- Closes the wearer's side of the right arm of a hip exoskeleton's band, and offers an eye for a shoulder harness of 40 mm webbing (about 15 N in use).
- Datum: midway between the hip axes; x forward, y left, z up.
- Arm shell: rim at y −187 as far back as x −43, then bending inward on a 59 mm radius about (x, y) (−43.4, −128); screw bosses end at y −207, at (x, z) (−30, 38), (−52, 86), (−80, 86), for 2.9 mm screws. A boss for a 2.2 mm countersunk screw ends at y −189, at (22.7, −27).
- Hip bracket: face at y −187, M3 threads at (−16, 46) and (−39, 23). A slot 17 mm wide leaves the way to the shell's boss at (−30, 38) free.
- Drive nose, 41 mm, on the hip axis; two 9 mm bushes at radius 25.5, at 85 and 175°. A 1 mm foam gasket surrounds them and wants 0.6 mm.
- A stop plate lies at y −184.9, and a leg arm swings past with its outer face at y −184. The arm is 32 mm wide, 45 at its fork, and swings about the hip axis from 30° behind straight down to 110° in front. From 56 mm off that axis on, the fork stands out as far as y −197.5.
- The rear liner ends at y −157.9.
- Splashes and sweat; 2,000 a year.

Only 2.1 mm separates bracket and stop plate, so the panel is 2 mm thick. It is moulded in PC-ABS because wells, lip and harness eye then come in one piece.

The shell's bosses end 20 to 33 mm behind the panel, which bends inward toward the back. Three wells reach back to them, each with a 2 mm floor, so short screws do and their heads stay sunk. The screw in front of the drive is countersunk, because the leg arm sweeps over it.

A lip 2 mm high follows the shell's wall with 0.7 mm of play, which leaves room for sealing tape. The nose passes a 41.4 mm hole, and a slot runs from it round each bush. A recess 0.6 mm deep sets the gasket's squeeze.

The harness eye stands outside the shell's rim, above the hip and a little forward. It is 8 mm thick, with a 47 × 3.4 mm slot for the webbing. Webbing 1 mm thick fills the 1 mm between panel and leg arm. With the eye's middle at the foot of the panel's sloping top edge, the arm runs on to the webbing beyond about 93° of flexion, over some 15 mm of its width at 110°. So the eye and its root sit 25 mm up that edge. There arm and fork stay some 7 mm clear of the webbing at 110°, and still 3 mm if it has slid to the lower end of its slot.

The part in FreeCAD (millimetres):

```python
"""Right arm liner."""

from math import cos, radians, sin, tan
import FreeCAD as App
import Part
from FreeCAD import Vector


def sind(angle):
    return sin(radians(angle))


def cosd(angle):
    return cos(radians(angle))


def tand(angle):
    return tan(radians(angle))


def polar(radius, angle):
    return radius * cosd(angle), radius * sind(angle)


FLEXION, EXTENSION = 110, 30
CLOCK = 90 + (FLEXION - EXTENSION) / 2   # the drive's x axis points away from the middle of the swing
WALL = 1.8
LINER_T = 2
LINER_GAP = 0.7
BAND_REAR, BAND_Y, BAND_T = -158, 228, 43
BAND_TOP, BAND_BOTTOM, BARREL_R = 101, 47.5, 39
TOP_SLOPE, TOP_BLEND, BOTTOM_SLOPE, BOTTOM_BLEND = 45, 78, 64, 42
BACK_R, BACK_TURN, CORNER_R, SEAM_TURN = 320, 21, 100, 32
ARM_DRAFT = 1.2
CORNER_X = BAND_REAR + BACK_R * (1 - cosd(BACK_TURN)) + CORNER_R * cosd(BACK_TURN)
CORNER_Y = BAND_Y - CORNER_R
BAND_FRONT = 160                     # the plan runs on past the drives
LINER_SEAM_Y = CORNER_Y + (CORNER_R - BAND_T) * sind(SEAM_TURN)
RIM = BAND_T - LINER_T
LIP_H = 2
LIP_T = 1.3
LIP_PLAY = 0.7
ARM_SCREWS, ARM_SCREW_Y = ((-30, 38), (-52, 86), (-80, 86)), 207   # x, z
BARREL_SCREW = polar(35.3, CLOCK + 180)  # it shuts the seam in front of the drive
BOSS_DRAFT = 0.6
WELL_D = 6.2
WELL_WALL = 1.4
WELL_HOLE = 3.2
SMALL_BOSS_D = 4.2
SMALL_HOLE = 2.4
SMALL_SINK = 4.6
TAB_L, TAB_H, TAB_SLOT, TAB_GAP = 54, 9.5, (47, 3.4), 0.2
TAB_T = 8
TAB_RISE = 25                        # up the sloping top edge, so that the leg arm passes below the webbing
BRACKET_Y = BAND_Y - RIM             # inner face of the hip bracket
LINER_SCREWS = ((-16, 46), (-39, 23))
BRACKET_R = 31
NOSE_GASKET_SEAT = 0.6
NOSE_GASKET_LOBE = 7
NOSE_D = 41
MOUNT_R, STOP_ANGLES = 25.5, (45, -45)
STOP_BUSH = (4.2, 6.4, 9)
CLEARANCE = {2.5: 2.9, 3: 3.4, 4: 4.5}

INWARD = Vector(0, 1, 0)             # toward the wearer


def tapered_post(d, length, draft, base):
    """A cone that widens from its base toward the wearer, or narrows at a negative draft."""
    return Part.makeCone(d / 2, d / 2 + length * tand(draft), length, base, INWARD)


TOP_NORMAL, BOTTOM_NORMAL = 90 - TOP_SLOPE, 270 - BOTTOM_SLOPE
ARM_SCREW_POINTS = [Vector(x, -ARM_SCREW_Y, z) for x, z in ARM_SCREWS]
BARREL_POINT = Vector(BARREL_SCREW[0], -BRACKET_Y - LIP_H, BARREL_SCREW[1])
STOP_SCREWS = [Vector(*polar(MOUNT_R, CLOCK + angle)) for angle in STOP_ANGLES]
PRISM_Y = 140


def line(a, b):
    return Part.LineSegment(a, b).toShape()


def arc(a, mid, b):
    return Part.Arc(a, mid, b).toShape()


def arm_outline(inset, y):
    """The arm from the side: level at the back, then drooping round the barrel."""
    radius, top, bottom, rear = BARREL_R - inset, BAND_TOP - inset, BAND_BOTTOM + inset, BAND_REAR - 10
    crest_x = (radius - top * sind(TOP_NORMAL)) / cosd(TOP_NORMAL)
    hollow_x = (radius - bottom * sind(BOTTOM_NORMAL)) / cosd(BOTTOM_NORMAL)
    top_r, bottom_r = TOP_BLEND - inset, BOTTOM_BLEND + inset

    def on_arc(x, z, r, angle):
        return Vector(x + r * cosd(angle), y, z + r * sind(angle))

    crest = [on_arc(crest_x - top_r * tand(TOP_SLOPE / 2), top - top_r, top_r, angle)
             for angle in (TOP_NORMAL, (TOP_NORMAL + 90) / 2, 90)]
    hollow = [on_arc(hollow_x - bottom_r * tand(BOTTOM_SLOPE / 2), bottom - bottom_r, bottom_r, angle)
              for angle in (90, (BOTTOM_NORMAL - 90) / 2, BOTTOM_NORMAL - 180)]
    barrel = [on_arc(0, 0, radius, angle) for angle in (BOTTOM_NORMAL, 270, TOP_NORMAL)]
    rear_top, rear_bottom = Vector(rear, y, top), Vector(rear, y, bottom)
    return Part.Wire([
        line(barrel[2], crest[0]),
        arc(*crest),
        line(crest[2], rear_top),
        line(rear_top, rear_bottom),
        line(rear_bottom, hollow[0]),
        arc(*hollow),
        line(hollow[2], barrel[0]),
        arc(*barrel),
    ])


def plan_prism(offset):
    """All that lies further inside the band's outer face than offset, at the right hip and its rear corner."""
    radius = CORNER_R - offset
    front, corner = Vector(BAND_FRONT, offset - BAND_Y, -200), Vector(CORNER_X, offset - BAND_Y, -200)
    mid = Vector(CORNER_X - radius * cosd(45), -CORNER_Y - radius * sind(45), -200)
    back, inner = Vector(CORNER_X - radius, -CORNER_Y, -200), Vector(BAND_FRONT, -CORNER_Y, -200)
    wire = Part.Wire([line(front, corner), arc(corner, mid, back), line(back, inner), line(inner, front)])
    return Part.Face(wire).extrude(Vector(0, 0, 450))


def arm_prism(inset, draft=ARM_DRAFT):
    outlines = [arm_outline(inset - (BAND_Y - y) * tand(draft), -y) for y in (PRISM_Y, BAND_Y + 5)]
    return Part.makeLoft(outlines, True, True)


def liner_plate(prism, screw_points):
    """The plate that closes a shell, with its locating lip and a well for each screw."""
    lip = prism(WALL + LIP_PLAY)
    lip = lip.cut(prism(WALL + LIP_PLAY + LIP_T - RIM * tand(ARM_DRAFT), 0))
    lip = lip.common(plan_prism(RIM - LIP_H))

    liner = prism(0).common(plan_prism(RIM)).fuse(lip)
    liner = liner.fuse([tapered_post(WELL_D + 2 * WELL_WALL, BAND_T, BOSS_DRAFT, p) for p in screw_points])
    liner = liner.cut([Part.makeCylinder(WELL_HOLE / 2, 2 * LINER_T, p, INWARD) for p in screw_points])
    liner = liner.cut([tapered_post(WELL_D, BAND_T, BOSS_DRAFT, p + INWARD * LINER_T) for p in screw_points])
    return liner.cut(plan_prism(BAND_T)).removeSplitter()


def rounded_rectangle(centre, width, length, radius):
    x, y = width / 2 - radius, length / 2 - radius
    corners = [centre + Vector(*p) for p in ((x, y), (-x, y), (-x, -y), (x, -y))]
    arcs = [[c + Vector(*polar(radius, 90 * i + angle)) for angle in (0, 45, 90)] for i, c in enumerate(corners)]
    edges = []
    for i, points in enumerate(arcs):
        edges += [arc(*points), line(points[2], arcs[(i + 1) % 4][0])]
    return Part.Wire(edges)


def slot(a, b, radius):
    """A slot between two arc centres."""
    along = (b - a) * (radius / (b - a).Length)
    side = Vector(-along.y, along.x, 0)
    return Part.Wire([
        line(a + side, b + side),
        arc(b + side, b + along, b - side),
        line(b - side, a - side),
        arc(a - side, a - along, a + side),
    ])


def nose_gasket(margin, base, height):
    """Round the drive's nose and over the mounting screws, x forward and y up; a lobe passes each stop bush."""
    lobes = [Part.makeCylinder(NOSE_GASKET_LOBE + margin, height, p + base) for p in STOP_SCREWS]
    return Part.makeCylinder(BRACKET_R - 0.5 + margin, height, base).fuse(lobes).removeSplitter()


def make_right_arm_liner():
    # x forward, y up, z away from the wearer
    face = App.Placement(Vector(0, BAND_T - BAND_Y, 0), App.Rotation(Vector(1, 0, 0), 90))
    strap = face * App.Placement(Vector(0, 0, 0), App.Rotation(Vector(0, 0, 1), TOP_NORMAL))
    rim = BARREL_R + BAND_T * tand(ARM_DRAFT) + TAB_GAP

    liner = liner_plate(arm_prism, ARM_SCREW_POINTS)
    seam = LINER_SEAM_Y + LINER_GAP / 2
    liner = liner.common(Part.makeBox(450, 100, 450, Vector(-250, -seam - 100, -200)))

    # strap tab
    draw = TAB_T * tand(BOSS_DRAFT)
    outer, inner = [], []
    for z, inset in ((0, 0), (TAB_T, draw)):
        centre = Vector(rim + TAB_H / 2, TAB_RISE, z)
        reach = Vector(0, (TAB_SLOT[0] - TAB_SLOT[1]) / 2, 0)
        outer.append(rounded_rectangle(centre, TAB_H - 2 * inset, TAB_L - 2 * inset, 2 - inset))
        inner.append(slot(centre - reach, centre + reach, TAB_SLOT[1] / 2 + inset))
    tab = Part.makeLoft(outer, True, True).cut(Part.makeLoft(inner, True, True))

    # its root
    root = Part.makeBox(10, TAB_L - 8, LINER_T - TAB_GAP, Vector(rim - 9, TAB_RISE - (TAB_L - 8) / 2, 0))
    liner = liner.fuse(tab.transformed(strap.toMatrix()))
    liner = liner.fuse(root.transformed(strap.toMatrix())).removeSplitter()

    openings = [Part.makeCylinder(NOSE_D / 2 + 0.2, LINER_T)]
    for bush in STOP_SCREWS:
        openings.append(Part.Face(slot(Vector(0, 0, 0), bush, (STOP_BUSH[2] + 0.4) / 2)).extrude(Vector(0, 0, LINER_T)))
    for x, y in LINER_SCREWS:
        openings.append(Part.makeCylinder(CLEARANCE[3] / 2, LINER_T, Vector(x, y, 0)))
    for opening in openings:
        liner = liner.cut(opening.transformed(face.toMatrix()))

    seat = nose_gasket(0.3, Vector(0, 0, LINER_T - NOSE_GASKET_SEAT), NOSE_GASKET_SEAT)
    liner = liner.cut(seat.transformed(face.toMatrix()))

    liner = liner.fuse(tapered_post(SMALL_BOSS_D - 0.6, LIP_H + 0.1, BOSS_DRAFT, BARREL_POINT))
    # the output arm swings over this screw
    head = BARREL_POINT + INWARD * (LIP_H + LINER_T)
    liner = liner.cut(Part.makeCylinder(SMALL_HOLE / 2, 2 * (LIP_H + LINER_T), head, -INWARD))
    liner = liner.cut(Part.makeCone(SMALL_SINK / 2, 0, SMALL_SINK / 2, head, -INWARD))
    return liner.removeSplitter()


result = make_right_arm_liner()
Part.show(result)
```
